A harvester head tilts on its hanger and must lock when it comes upright. This part sits on the hanger and gives the head's spring-loaded latch something to hook behind.

Datum: the tilt axis, with y and z fixed to the head as it stands locked.

- It sits on a round boss of 55 mm on the tilt axis.
- The latch is 15 mm thick, lies in the same plane and pivots at y 110, z 122.
- Locked, the latch's holding face is at y 34, from z 120 to 137, and looks toward +y. Its underside runs from there through (70, 118) to (91, 100).
- As the head rises, this part turns toward +y under the latch and must lift it without help.
- It holds 3 kN m about the axis, outdoors, in grit.
- 150 a year.

The latch pulls about 125 mm from the axis, so 3 kN m becomes 24 kN on the tooth. I put the tooth's face at y 35, 1 mm clear of the latch, so that it can drop in. The face rises to z 131, which gives about 10 mm of contact on 15 mm of plate, or 160 MPa.

The tooth's root is some 22 mm wide. Bending there reaches about 350 MPa, which leaves structural plate no margin, and the latch scrapes over the part at every felling. So it is laser-cut from 15 mm wear plate and welded warm to the boss.

The leading side slopes from (81, 62) to (48, 125), with rounded corners, and lifts the latch as it passes below. An 8 mm radius eases the root. Round the boss a ring of 40 mm radius leaves 12 mm of steel for the weld, and the hole is 0.4 mm over the boss so that the plate slips on.

CAD program (build123d, mm):

```python
"""Lock sector. The origin is on the tilt axis; the part lies as with the head level, turned 86 degrees anticlockwise from the brief's y and z."""

import math
from build123d import *

def polar(radius, angle, centre=(0, 0)):
    return centre[0] + radius * math.cos(math.radians(angle)), centre[1] + radius * math.sin(math.radians(angle))


def turned(point, angle, centre=(0, 0)):
    x, y = point[0] - centre[0], point[1] - centre[1]
    return polar(math.hypot(x, y), math.degrees(math.atan2(y, x)) + angle, centre)


def heading(a, b):
    return math.degrees(math.atan2(b[1] - a[1], b[0] - a[0]))


TILT_Y = 15  # the tilt axis in SECTOR's y, which counts from 15 mm behind it
WELD_GAP = 0.4
TILT_UP = 86
BOSS_D = 55
LATCH_T = 15
TOOTH_Y = 50
TOOTH_TOP = 131
SECTOR_R = 40
SECTOR = [(30, -24), (96, 62, 20), (63, 125, 10), (TOOTH_Y, TOOTH_TOP), (TOOTH_Y, 108, 8), (TILT_Y - 28, 26)]  # ramp, tooth and back, as the upright frame meets them


def outline(corners, slots=()):
    """A flat shape through (x, y) or (x, y, radius) corners, less (from, to, width) slots and holes."""
    points = [Vector(*c[:2]) for c in corners]
    with BuildSketch() as flat:
        with BuildLine():
            ends = []
            for k, (corner, point) in enumerate(zip(corners, points)):
                radius = corner[2] if len(corner) > 2 else 0
                back, on = (points[k - 1] - point).normalized(), (points[(k + 1) % len(points)] - point).normalized()
                leg = radius / math.tan(math.acos(back.dot(on)) / 2) if radius else 0
                ends.append((point + back * leg, point + on * leg))
                if radius:
                    TangentArc(*ends[-1], tangent=-back)
            for before, after in zip(ends, ends[1:] + ends[:1]):
                Line(before[1], after[0])
        make_face()
        for a, b, width in slots:
            with Locations(((a[0] + b[0]) / 2, (a[1] + b[1]) / 2)):
                if a == b:
                    Circle(width / 2, mode=Mode.SUBTRACT)
                else:
                    SlotCenterToCenter(math.dist(a, b), width, rotation=heading(a, b), mode=Mode.SUBTRACT)
    return flat.sketch


with BuildPart() as sector:
    with BuildSketch():
        Circle(SECTOR_R)
        add(outline([(*turned((y - TILT_Y, z), TILT_UP), *radius) for y, z, *radius in SECTOR]))
        Circle((BOSS_D + WELD_GAP) / 2, mode=Mode.SUBTRACT)
    extrude(amount=LATCH_T)

result = sector.part
```
